- Roof of a small drone's body, and the shelf for its battery.
- Datum: centre of the middle bay, y aft.
- It rests on eight M3 standoffs, 6 mm across, at (±15.7, -85.5), (±20, ±41) and (±16, 105).
- The battery presses down with 59 N, centred anywhere between y -41 and 41, on a rubber pad glued to the top face.
- Two camera plates, 2.5 mm thick, send tabs up into it at x ±10.75, y -79 to -68.
- A camera 19 mm wide tilts from level to 35° up about a pivot at y -92, 11.5 mm below the underside.
- Two battery leads, 6.2 mm thick, rise past it at x ±5.5, y 111.
- Outdoors, dry; mass counts.
- Yearly need: 2,000.

The battery settles the thickness. Between the middle standoffs the plate is a beam of 82 mm span and 38 mm width. Seven diamond openings and one longer one lighten it, and the narrowest rows, at y ±15, keep 16 mm of metal. With 59 N right over one, the moment is 59 × 26 × 56 / 82 = 1,048 N mm. At 2 mm thickness that gives 98 MPa, which 7075-T6 carries easily.

The plate is routed from sheet. Three pockets leave 0.8 mm of skin ahead of and behind the middle bay. They are cut in the underside, so the pad keeps a flat face.

The nose is notched for the camera's swing. The tail is notched back to y 100, so that the leads pass without threading through a hole. Just ahead of that notch the plate stays whole. A 7.9 mm hole with two tie slots there would save only 0.4 g, and nothing would pass through it or be tied there.

The part in FreeCAD (millimetres):

```python
"""Top plate."""

import math

import FreeCAD as App
import Part
from FreeCAD import Vector

SIDES = (1, -1)
CORNERS = [(-1, -1), (-1, 1), (1, 1), (1, -1)]
M3_HOLE = 3.2
TOP_T = 2
CHEEK_T = 2.5
FRONT_POST, MID_POST, REAR_POST = (15.7, -85.5), (20, 41), (16, 105)
TAB_PLAY, RELIEF_R = 0.1, 0.85
TOP_TABS = [(-79, -68)]
DIAMOND_W, DIAMOND_L, DIAMOND_PITCH, DIAMOND_X, DIAMOND_R = 11, 20, 30, 8.5, 1.5
LONG_DIAMOND_Y, LONG_DIAMOND_W, LONG_DIAMOND_L = 60, 14, 26
TOP_HALF = [(5, -87, 8), (12, -96, 3), (21.5, -86, 6), (16.5, -78, 4), (15.5, -55, 10), (25.5, -41, 6), (19, -29, 10), (19, 29, 10), (25.5, 41, 6), (17.5, 53, 10),
            (15.5, 94, 8), (22, 104, 5), (17, 112, 4), (11, 109, 2), (9, 100, 4)]
TOP_POCKETS = [[(7, -79, 2), (7, -66, 2)], [(13, -64, 2), (13, -45, 2)], [(14, 45, 2), (13, 85, 2)]]
SKIN = 0.8
CAMERA_W = 19


def outline(arcs):
    """A face bounded by arcs (start, middle, end) and the lines that join them."""
    edges = []
    for (start, middle, end), following in zip(arcs, arcs[1:] + arcs[:1]):
        edges.append(Part.Arc(start, middle, end).toShape())
        edges.append(Part.LineSegment(end, following[0]).toShape())
    return Part.Face(Part.Wire(edges))


def rounded(corners):
    """A face through corners (x, y, radius)."""
    points = [Vector(x, y, 0) for x, y, _ in corners]
    arcs = []
    for i, (_, _, radius) in enumerate(corners):
        point = points[i]
        back = (points[i - 1] - point).normalize()
        ahead = (points[(i + 1) % len(points)] - point).normalize()
        half_angle = back.getAngle(ahead) / 2
        setback = radius / math.tan(half_angle)
        inward = (back + ahead).normalize()
        middle = point + inward * (radius / math.sin(half_angle) - radius)
        arcs.append((point + back * setback, middle, point + ahead * setback))
    return outline(arcs)


def symmetric(half):
    return rounded(half + [(-x, y, r) for x, y, r in reversed(half)])


def pair(x, y):
    return [(side * x, y) for side in SIDES]


def four(x, y):
    return [(u * x, v * y) for u, v in CORNERS]


def diamond(x, y, width, length):
    return rounded([(*corner, DIAMOND_R) for corner in ((x, y - length / 2), (x + width / 2, y), (x, y + length / 2), (x - width / 2, y))])


POSTS = pair(*FRONT_POST) + four(*MID_POST) + pair(*REAR_POST)
OPENINGS = [(x, y, DIAMOND_W, DIAMOND_L) for x, y in [(0, k * DIAMOND_PITCH) for k in (-1, 0, 1)] + four(DIAMOND_X, DIAMOND_PITCH / 2)] + [(0, LONG_DIAMOND_Y, LONG_DIAMOND_W, LONG_DIAMOND_L)]
CHEEK_X = (CAMERA_W + CHEEK_T) / 2


def tab_slots(tabs):
    """Slots for the camera plates' tabs, with their corners relieved."""
    width = CHEEK_T + 2 * TAB_PLAY
    # each relief is centred half its radius inside both sides of the slot
    reach = RELIEF_R * math.sqrt(3) / 2
    diagonal = RELIEF_R / math.sqrt(2)
    slots = []
    for start, end in tabs:
        length = end - start + 2 * TAB_PLAY
        cx, cy = (width - RELIEF_R) / 2, (length - RELIEF_R) / 2
        for x, y in pair(CHEEK_X, (start + end) / 2):
            arcs = []
            for u, v in CORNERS:
                on_end = Vector(x + u * (cx - reach), y + v * length / 2, 0)
                middle = Vector(x + u * (cx + diagonal), y + v * (cy + diagonal), 0)
                on_side = Vector(x + u * width / 2, y + v * (cy - reach), 0)
                arcs.append((on_end, middle, on_side) if u == v else (on_side, middle, on_end))
            slots.append(outline(arcs))
    return slots


plate = symmetric(TOP_HALF).extrude(Vector(0, 0, TOP_T))
openings = [diamond(*opening) for opening in OPENINGS] + tab_slots(TOP_TABS)
cuts = [face.extrude(Vector(0, 0, TOP_T)) for face in openings]
cuts += [Part.makeCylinder(M3_HOLE / 2, TOP_T, Vector(x, y, 0)) for x, y in POSTS]
plate = plate.cut(cuts)

pockets = [symmetric(half).extrude(Vector(0, 0, TOP_T - SKIN)) for half in TOP_POCKETS]
plate = plate.cut(pockets)

result = plate
Part.show(result)
```
